- Purpose: cushions the end stops of a robot's shoulder and elbow, two at each joint.
- Seat: a flat cast face of aluminium A356-T6 with two M5 threads, 18 mm apart, midway between them the datum. The screws have button heads, 9.5 mm across and 2.75 high.
- The striking lug meets the rubber roughly square, and goes on turning about the joint's axis. At the shoulder its push has a lever of 111 mm, and the screws lie one beyond the other along that lever. At the joint's software limit it still stands 18 mm from the seat at the nearest stop; both cast faces may be out by 1.5 mm. At the elbow the lug's edge lies only 5 mm to one side of the line through the screws.
- Everyday load: contact in slow manual motion, about 1 J.
- Worst load: the drive pushing at its peak, 12.6 kN at the shoulder. This must not end in the cushion alone.
- After a full-speed overrun it may be scrapped, and must be quick to renew.
- Grease traces, dust, 5 to 40 °C. 1,200 a year.

Rubber can't hold 12.6 kN on this area, so the buffer must give way to steel in a controlled manner. The block is 28 x 36 x 15 mm. At 15 mm thick it leaves 3 mm at the software limit, which the two casting errors can just use up.

The screws clamp a 7 mm floor at the bottom of 10.5 mm wells. Each seats on a 6 mm steel sleeve, so the floor is squeezed by 1 mm and the screw stays tight. The sleeve has a wide foot, let into the underside of the rubber, and is pressed in from below before the buffer goes on its seat. The holes for neck and foot are moulded 0.3 mm small, so the rubber keeps the sleeve during fitting. The heads end 8.75 mm above the seat. The lug therefore compresses the rubber by 6.25 mm, or 42% (52% above the rims of the feet), then lands on the heads. At the shoulder it turns by 3.2° over that travel, so it reaches the outer head 1 mm before the inner one.

The feet are there for the worst load. A plain sleeve has 16.4 mm² of section: 12.6 kN on one of them presses on the seat with 770 MPa, and even shared by both with 380 MPa, while the cast aluminium yields near 200 MPa. The sleeve's designer is therefore asked for a foot 14 mm across and 3 mm thick, within the 6 mm length. One foot alone, with 132 mm², presses on the seat with about 95 MPa. The neck and the screw's head still carry the 770 MPa, so the sleeve is asked for in 42CrMo4, quenched and tempered to a yield of 900 MPa, and the screw in class 10.9. Until these sleeves and screws are in hand, the steel stop is too weak for the worst load, and no buffer is to be fitted.

NBR stands the grease. It is pressed in a two-part mould, with 2° of draft on the sides and a 1.5 mm rounded top edge.

The model, in CadQuery:

```python
"""Stop buffer."""

import cadquery as cq

DRAFT = 1.0
BUFFER, BUFFER_SCREWS, BUFFER_GRIP = (28, 36, 15), [(0, 9), (0, -9)], 7
BUFFER_SLEEVE, SLEEVE_GRIP = (7, 5.3, 6), 0.3  # the screws seat on steel, and squeeze the rubber by 1; the rubber keeps its sleeves
SLEEVE_FOOT = (14, 3)  # spreads the stop's push over the cast seat: diameter, thickness


def drafted_pins(d, start, end, taper):
    """Round cutters at the screws, from start up to end; their sides lean in by the taper."""
    return (
        cq.Workplane("XY", origin=(0, 0, start))
        .pushPoints(BUFFER_SCREWS)
        .circle(d / 2)
        .extrude(end - start, taper=taper)
    )


outline = cq.Sketch().rect(*BUFFER[:2]).vertices().fillet(3)

buffer = (
    cq.Workplane("XY")
    .placeSketch(outline)
    .extrude(BUFFER[2], taper=2 * DRAFT)
    .faces(">Z")
    .edges()
    .fillet(1.5)
    .cut(drafted_pins(10.5, BUFFER_GRIP, BUFFER[2], -2 * DRAFT))
    .cut(drafted_pins(BUFFER_SLEEVE[0] - SLEEVE_GRIP, SLEEVE_FOOT[1], BUFFER_GRIP, -DRAFT))
    .cut(drafted_pins(SLEEVE_FOOT[0] - SLEEVE_GRIP, 0, SLEEVE_FOOT[1], DRAFT))
)

result = buffer
```
